A plastering machine has two upright masts. This member ties them near the top and carries a few fittings. Datum: x = 0 midway between the masts, y = 0 on their centre line (positive toward the wall), z = 0 at this member's top.

- Ends meet two upright stainless plates, facing sides at x = ±219.
- A 4 mm stay plate lies on top from y = -42 forward, x = -28 to 146. It steadies a jack: 100 N sideways.
- Two 4 mm latch tails land on top at x = ±216.5, y = -28, and need a flat there.
- A connector box, 30 mm high, seats at y = -18 facing the wall, on two M4 screws at x = -188 and -160, z = -15.
- An M10 eye bolt hangs below at x = -65, y = -33. Its threaded insert is 21 mm long.
- Fittings go on after the frame is welded, from outside only.
- Wet mortar, daily hosing. 150 a year.

Strength hardly matters: 100 N at mid-span gives 100 × 438 / 4 = 11 N m, about 6 MPa in a 30 × 30 × 2 tube. The fittings set the size. A 30 mm side gives the connector box a full seat, and the 26 mm inside takes the 21 mm insert for the eye bolt. The flat top serves both the stay and the latch tails, which a round tube wouldn't.

I saw it to 438 mm, to fit between the two plates, and weld it there along the underside and both upright sides. The top edge stays unwelded: the latch tails land 0.5 mm from the plates, and a bead would lie under them. Stainless 304 joins the stainless plates without paint and stands the washing.

Once welded, the inside can't be reached, so the holes are for blind rivet nuts: two of 6 mm in the wall side and one of 13 mm below. The plates close both ends except along the unwelded top edges, where hose water can seep in. A 4.5 mm hole in the underside drains it, and vents the tube during welding.

The part in FreeCAD (millimetres):

```python
"""Crossbar. The origin lies on the tube's axis, midway along it: 33 behind the masts' centre line and 15 below the tube's top."""

import FreeCAD as App
import Part
from FreeCAD import Vector

REAR = Vector(0, -1, 0)
UP = Vector(0, 0, 1)
SIDES = (-1, 1)  # the left copy comes first
WALL = 2  # wall of the frame tubes
THICK = 6
CLEAR = {3: 3.4, 4: 4.5, 5: 5.5, 6: 6.6, 8: 9, 10: 11}
SMALL_NUT = 6
MAST = 50
MAST_X = 250
MAST_INNER = MAST_X - MAST / 2
CROSSBAR = 30
CROSSBAR_HALF = MAST_INNER - THICK
HANGER_X = -65
HANGER_NUT = 13
BAR_JUNCTION_X = -174
JUNCTION_HOLES = 28


def rod(d, length, way, *spots):
    """Round stock or a boss, from each spot along way."""
    return [Part.makeCylinder(d / 2, length, Vector(*spot), way) for spot in spots]


def drill(shape, d, depth, way, *spots):
    return shape.cut(rod(d, depth, way, *spots))


def rounded_bar(x, w, h, length, radius):
    """Solid bar from x along +X, with its long edges rounded."""
    bar = Part.makeBox(length, w, h, Vector(x, -w / 2, -h / 2))
    long_edges = [e for e in bar.Edges if abs(e.CenterOfMass.x - (x + length / 2)) < 1e-3]
    return bar.makeFillet(radius, long_edges)


def box_tube(x, w, h, length, wall=WALL):
    """Rectangular tube from x along +X."""
    outer = rounded_bar(x, w, h, length, 2 * wall)
    inner = rounded_bar(x, w - 2 * wall, h - 2 * wall, length, wall)
    return outer.cut(inner)


p = box_tube(-CROSSBAR_HALF, CROSSBAR, CROSSBAR, 2 * CROSSBAR_HALF)
p = drill(p, SMALL_NUT, WALL, REAR, *[(BAR_JUNCTION_X + s * JUNCTION_HOLES / 2, CROSSBAR / 2, 0) for s in SIDES])
p = drill(p, HANGER_NUT, WALL, UP, (HANGER_X, 0, -CROSSBAR / 2))
p = drill(p, CLEAR[4], WALL, UP, (160, 0, -CROSSBAR / 2))  # vent

result = p
Part.show(result)
```
